- Rear shell of a delivery robot's screen head, in full view of guests.
- Datum: the glass centre; "up" along the screen, "back" square to it.
- Front shell: ends 52 back, outline 180 x 260 with R34 corners. Four 2.9 mm screws come from behind, through a steel frame whose rear face is 36.5 back, at 75 either side and 105 up, and 54 either side and 117 down.
- The robot's arch covers everything lower than 39 down; there this part must end at 56 back.
- Through that area pass four 7.1 mm standoffs, 28 either side, 66 and 86 down, and a 16 mm cable plug, 76 down, which comes through a 20 mm hole in the robot's neck.
- Emergency stop: 22 mm panel type with a key against twisting, struck by palm, on the centre.
- Ceiling camera: looks up, 78 back; its housing and shelf reach 94 back and 117 up.
- 800 a year.

The depth needed differs from place to place, so the shell does too. Low down it is flat and ends at 56 mm, to sit in the arch. From 36 mm below the centre a nape rises to 86 mm and gives the stop button a flat seat and room behind it. Above that a hump reaches 106 mm, over the ceiling camera.

PC-ABS stands palm blows better than plain ABS, and moulding gives these blended shapes in one piece, with a wall of 2.5 mm on the flats and up to 3.9 mm on the slopes. All of it draws backward except the camera's 15 mm hole in the top of the hump, which takes a slide.

The button's hole is 22.3 mm with a 3.2 mm notch for its key, so the twist that releases it can't turn it in the shell. Four wells run in to the steel frame and end in 2 mm floors, so the screws clamp plastic on steel over a short length. The standoffs pass through 7.5 mm holes and bear on the robot's neck, not on this shell.

The model, in FreeCAD:

```python
"""Head back. From the glass centre, x runs across, y up the screen and z back."""

import math
import FreeCAD as App
import Part
from FreeCAD import Vector

HEAD_WALL = 2.5
HEAD_W = 180
HEAD_H = 260
HEAD_R = 34
BEZEL_D = 52
BACK_D = 56
NAPE_ROWS = ((54, 175, -36, 127, 30), (86, 104, -34, 108, 12))  # depth, width, bottom, top, corner
HUMP_ROWS = ((54, 177, 44, 128.5, 32), (106, 84, 72, 117, 10))
HEAD_STOP_Y = 0
HEAD_SCREWS = ((-75, 105), (75, 105), (-54, -117), (54, -117))
NECK_STANDOFF = 25
SKY_EYE_Z = 78
HEAD_FRAME_Z = BACK_D + HEAD_WALL - NECK_STANDOFF
NECK_X = 28
NECK_Y = (-86, -66)
NECK_HOLE = 20
NECK_SHEET = 3
CLEAR = {3: 3.4, 4: 4.5, 5: 5.5, 6: 6.6, 8: 9}
STOP_HOLE, STOP_KEY = 22.3, (3.2, 24.1)  # panel hole and its key notch, IEC 60947-5-1
STANDOFF = {3: 4.2, 5: 7.1}
SIDES = (1, -1)


def block(x, y, z):
    """A box between pairs of coordinates."""
    return Part.makeBox(abs(x[1] - x[0]), abs(y[1] - y[0]), abs(z[1] - z[0]), Vector(min(x), min(y), min(z)))


def cone(at, d, height, draft=1.0):
    """A boss or well that rises from a point and widens by its draft."""
    return Part.makeCone(d / 2, d / 2 + height * math.tan(math.radians(draft)), height, Vector(*at))


def rounded(z, w, h, r, at=(0, 0)):
    corners = ((1, 1, 0), (-1, 1, 90), (-1, -1, 180), (1, -1, 270))
    arcs = [
        Part.makeCircle(r, Vector(at[0] + i * (w / 2 - r), at[1] + j * (h / 2 - r), z), Vector(0, 0, 1), a, a + 90)
        for i, j, a in corners
    ]
    edges = []
    for arc, following in zip(arcs, arcs[1:] + arcs[:1]):
        edges += [arc, Part.makeLine(arc.Vertexes[-1].Point, following.Vertexes[0].Point)]
    return Part.Wire(edges)


def head_outline(z, grow, at=(0, 0)):
    return rounded(z, HEAD_W + 2 * grow, HEAD_H + 2 * grow, HEAD_R + grow, at)


def neck_holes(z, depth, screw=STANDOFF[5] + 0.4, way=NECK_HOLE + 4):
    """Holes for the four standoffs, which bear on steel, and the cable way between them."""
    holes = [Part.makeCylinder(screw / 2, depth, Vector(i * NECK_X, y, z)) for i in SIDES for y in NECK_Y]
    holes.append(Part.makeCylinder(way / 2, depth, Vector(0, sum(NECK_Y) / 2, z)))
    return holes


def back_body(wall=0):
    """The head's back: a flat rim, the nape above the arch, and the hump of the ceiling camera."""
    body = Part.makeLoft([head_outline(z, -wall - i) for z, i in ((BEZEL_D - 5 * bool(wall), 0), (BACK_D - wall, 0.4))], True, True)
    for (z0, w0, a0, b0, r0), (z1, w1, a1, b1, r1) in (NAPE_ROWS, HUMP_ROWS):
        side = wall * 1.3
        sections = ((z0 - wall / 2, w0 + wall / 2, a0, b0, r0), (z1 - wall, w1 + 2 * wall, a1, b1 + wall / 4, r1))
        loft = Part.makeLoft([rounded(z, w - 2 * side - 1.2 * wall * (z > z0), b - a - 2.1 * wall, r - wall / 2, (0, (a + b) / 2)) for z, w, a, b, r in sections], True, True)
        body = body.fuse(loft).removeSplitter()
    return body


def back_wells(wall):
    # Screw wells
    return [cone((x, y, HEAD_FRAME_Z + NECK_SHEET + wall), 11.4 - 2 * wall, 70, 0.6) for x, y in HEAD_SCREWS]


outer = back_body()
back = outer.cut(back_body(HEAD_WALL))
inside = outer.fuse(block((-HEAD_W, HEAD_W), (-HEAD_H, HEAD_H), (0, BEZEL_D + 1))).removeSplitter()
back = back.multiFuse([well.common(inside) for well in back_wells(0)]).removeSplitter()
for well in back_wells(2):
    back = back.cut(well)
for x, y in HEAD_SCREWS:
    back = back.cut(Part.makeCylinder(CLEAR[3] / 2, 8, Vector(x, y, HEAD_FRAME_Z + NECK_SHEET - 4)))
for hole in neck_holes(BEZEL_D, 6):
    back = back.cut(hole)

# Hole and key notch for the stop button
stop_z = NAPE_ROWS[1][0] - HEAD_WALL
stop = Part.makeCylinder(STOP_HOLE / 2, HEAD_WALL, Vector(0, HEAD_STOP_Y, stop_z))
key = Part.makeBox(STOP_KEY[0], STOP_KEY[1] - STOP_HOLE / 2, HEAD_WALL, Vector(-STOP_KEY[0] / 2, HEAD_STOP_Y, stop_z))
back = back.cut(stop.fuse(key).removeSplitter())

eye = Part.makeCylinder(7.5, 16, Vector(0, HUMP_ROWS[1][3] + 5 - 8, SKY_EYE_Z), Vector(0, 1, 0))
back = back.cut(eye)  # the ceiling camera looks through here

result = back.removeSplitter()
Part.show(result)
```
